One of two side arms that hold a cable guide behind a robot's forearm; this is the left one, seen from behind. Datum: the forearm's roll axis and the flat rear face of its gearcase; mm.

- Gearcase: two M8 threads, 80 left of the axis, 123 and 163 below it.
- A motor's flange above reaches down to 78 below the axis.
- An M10 screw's head, 16 across, sits on the gearcase 48 left of the axis and 165 below it.
- Behind the gearcase's face, another motor and its mount stand on the left, from 120 off the axis outward.
- Cable guide: a steel bar 216 long, 36 high and 4 thick, centred on the axis and joined for good. Its rear face leans back 34 degrees toward the top. That face's line starts 162 behind the gearcase and 277 below the axis; the bar covers 4 to 40 along it.
- Load: half of a 200 N cable pull.
- 300 a year, in dust and spray.

The bar ends 108 mm from the middle and the screws sit at 80, so the arm needs a side plate and a foot turned inward. One laser-cut blank of 4 mm S235 with a single bend gives both, and it welds to the bar.

The foot is 62 mm high and reaches 52 mm inward. It holds both screws and ends 34 mm below the motor's flange. The side plate runs back and down to an edge 114 mm long at the bar's 34 degree lean, so the bar lies flush along it. Its free corners are rounded.

At worst, 100 N along the rear edge acts about 200 mm from the foot and twists it with 20 N m. Over its 62 × 4 mm section that is 3 × 20,000 / (62 × 4²) = 60 MPa of shear, less than half of what S235 bears. The 4 mm thickness matches the bar for welding. The screw holes are drilled after welding, so the pair of feet fits the gearcase despite distortion. Then the whole bracket is painted, as bare S235 would rust in the spray.

CAD program (CadQuery, mm):

```python
"""Left bracket arm. x points to the rear, y to the right and z up; the gearcase's rear face lies at x = 176, the roll axis at y = 0 and z = 255. The foot stands on the gearcase, under the motor."""

import cadquery as cq
from math import cos, radians, sin, sqrt

CLEAR = {5: 5.5, 6: 6.6, 8: 9, 10: 11, 12: 13.5, 16: 17.5, 20: 22}

MOTOR5_X = 176
BRACKET_T = 4
FRAME_HALF, FRAME_LOW, FRAME_TALL = 112, 81, 62      # the bracket's feet on the gearcase
FRAME_END, FRAME_TILT, FRAME_SIDE = (338, -22), 34, 114      # its rear: lower corner, lean and length
FOOT_LONG = 52
FRAME_BEND = 4
BRACKET_PLACES = [(y, z) for y in (-80, 80) for z in (FRAME_LOW + 11, FRAME_LOW + FRAME_TALL - 11)]


def bracket_outline():
    """x and z of the cable bracket's arm, from its foot's bend to the rear, each with the corner's radius."""
    start = MOTOR5_X + BRACKET_T + FRAME_BEND
    low, top = FRAME_LOW, FRAME_LOW + FRAME_TALL
    x, z = FRAME_END
    tilt = radians(FRAME_TILT)
    return [(start, top, 0), (start + 4, top, 0), (x + FRAME_SIDE * sin(tilt), z + FRAME_SIDE * cos(tilt), 6), (x, z, 6), (x - 38, z, 10), (start + 4, low, 0), (start, low, 0)]


side = -1
out, bend = side * FRAME_HALF, BRACKET_T + FRAME_BEND

corners = bracket_outline()
arm = (
    cq.Workplane("XZ", origin=(0, out, 0))
    .polyline([q[:2] for q in corners])
    .close()
    .extrude(side * BRACKET_T)
)
for x, z, r in corners:
    if r:
        corner = cq.selectors.NearestToPointSelector((x, out - side * BRACKET_T / 2, z))
        arm = arm.edges("|Y").edges(corner).fillet(r)

# the bend's centre, and the way from it to the middle of both arcs
bend_x, bend_y = MOTOR5_X + bend, out - side * bend
diagonal = sqrt(0.5)
foot = (
    cq.Workplane("XY", origin=(0, 0, FRAME_LOW))
    .moveTo(bend_x, out)
    .lineTo(bend_x, out - side * BRACKET_T)
    .threePointArc(
        (bend_x - FRAME_BEND * diagonal, bend_y + side * FRAME_BEND * diagonal),
        (MOTOR5_X + BRACKET_T, bend_y),
    )
    .lineTo(MOTOR5_X + BRACKET_T, out - side * FOOT_LONG)
    .lineTo(MOTOR5_X, out - side * FOOT_LONG)
    .lineTo(MOTOR5_X, bend_y)
    .threePointArc(
        (bend_x - bend * diagonal, bend_y + side * bend * diagonal),
        (bend_x, out),
    )
    .close()
    .extrude(FRAME_TALL)
)

holes = (
    cq.Workplane("YZ", origin=(MOTOR5_X, 0, 0))
    .pushPoints([q for q in BRACKET_PLACES if side * q[0] > 0])
    .circle(CLEAR[8] / 2)
    .extrude(BRACKET_T)
)

result = arm.union(foot).cut(holes)
```
